Close the back end of a small motor's watertight can. The can runs under up to 200 mm of fresh water, and the workshop must be able to open it again.

Datum is the can's end face, measured inward. The can is 30 mm outside and 26 inside, with its mouth widened to 26.5 over the first 5 mm and tapering back to 26 over the next 1 mm. Two countersunk M2 screws enter it from opposite sides, 3.5 mm in. The motor's back lies 11 mm in, and its two solder tabs, 8 mm either side of the axis and square to the screws, reach out to 7.5 mm.

Two 1.0 mm leads must come out, each through a bought silicone seal made for a 3.6 mm cavity 6 mm deep. Each lead is some 35 mm long from its seal to the tab on the other side of the axis, so that the cap can be drawn without pulling on a tab. Outside, nothing limits you for the first few millimetres. Six a year.

The seal has to lie deeper than the can's screw holes, or water gets in past the screws. The cap's 2 mm flange meets the can's end, the M2 threads follow 3.5 mm inside, and the O-ring groove is centred at 7.5 mm. Its root is 23.5 mm, so a 1.5 mm cord is squeezed to 1.25 in the 26 mm bore. In the widened mouth the cord passes the screw holes almost unsqueezed.

The spigot ends 10 mm in, 1 mm short of the motor. A hollow of 20 mm diameter and 4 mm depth clears the tabs by 1.5 mm and gives each lead room for half a turn, which is its slack.

Two 3.6 mm seats, 6 deep, take the wire seals from outside, 8 mm off the axis. A 2 mm hole carries each lead on. A blind M3 thread in the middle takes a screw to pull the cap by; it stops short of the hollow.

Acetal turns cleanly, swells little and does not corrode. Spigot, groove and hollow are turned on the bar; the M3 thread, in the opposite face, and the side and seal holes follow once the cap is parted off.

CAD program (CadQuery, mm):

```python
"""Rear cap. Each lead makes half a turn in its hollow, so that the cap draws clear of the can without pulling on the motor's tabs.

z = 0 is the flange's outer face; the can's end face lies at z = -2, and the can's inside below it.
"""

import cadquery as cq

PITCH = {2: 0.4, 3: 0.5, 4: 0.7, 5: 0.5, 8: 1, 10: 0.75}
LEAD_IN = 0.3
TERMINAL_Y = 8
CAN_D = 30
CAN_BORE = 26
MOUTH_D, MOUTH_L = 26.5, 5  # the O-rings pass the screw holes unsqueezed
CAP_L = 12
CAP_FLANGE = 2
CAP_PLAY = 0.1
CAP_SCREW_Z = 5.5
CAP_THREAD = 5
PULLER_THREAD = 4  # an M3 screw in here draws the rear cap
RING_ROOT = 23.5
RING_GROOVE_W = 2
RING_Z = 9.5
WIRE_SEAL_L = 6
WIRE_SEAT = 3.6
LEAD_HOLE = 2
HOLLOW_D, HOLLOW_L = 20, 4


def turned(*points):
    """A round piece, from its half section (radius, z)."""
    return cq.Workplane("XZ").polyline(points).close().revolve(360, (0, 0), (0, 1))


def drilled(d, depth):
    """The half section of a blind hole down from z = 0, with the drill's point."""
    return [(0, 0), (d / 2, 0), (d / 2, -depth), (0, -depth - 0.3 * d)]


def core_depth(d, thread):
    return thread + 3 * PITCH[d]


def tapped(d, thread):
    """The half section of a blind tapped hole down from z = 0."""
    core = d - PITCH[d]
    return [(0, 0), (d / 2, 0), (d / 2, -thread), (core / 2, -thread), *drilled(core, core_depth(d, thread))[2:]]


def cap_blank(length):
    """Flange at z = 0, spigot with its O-ring groove below, and two tapped holes outside the ring."""
    r, root, near, far = (CAN_BORE - CAP_PLAY) / 2, RING_ROOT / 2, RING_Z - RING_GROOVE_W / 2, RING_Z + RING_GROOVE_W / 2
    pilot, step = (MOUTH_D - CAP_PLAY) / 2, CAP_FLANGE + MOUTH_L
    blank = turned((0, 0), (CAN_D / 2, 0), (CAN_D / 2, -CAP_FLANGE), (pilot, -CAP_FLANGE), (pilot, -step), (r, -step - 0.5),
                   (r, -near), (root, -near), (root, -far), (r, -far), (r, LEAD_IN - length), (r - LEAD_IN, -length), (0, -length))
    hole = turned(*tapped(2, CAP_THREAD)).rotate((0, 0, 0), (0, 1, 0), 90).translate((pilot, 0, -CAP_SCREW_Z))
    return blank.cut(hole).cut(hole.rotate((0, 0, 0), (0, 0, 1), 180))


result = (
    cap_blank(CAP_L)
    .cut(turned(*tapped(3, PULLER_THREAD)))
    .copyWorkplane(cq.Workplane("XY"))
    .pushPoints([(0, -TERMINAL_Y), (0, TERMINAL_Y)])
    .cboreHole(LEAD_HOLE, WIRE_SEAT, WIRE_SEAL_L)
    .cut(cq.Workplane("XY", origin=(0, 0, -CAP_L)).circle(HOLLOW_D / 2).extrude(HOLLOW_L))
)
```
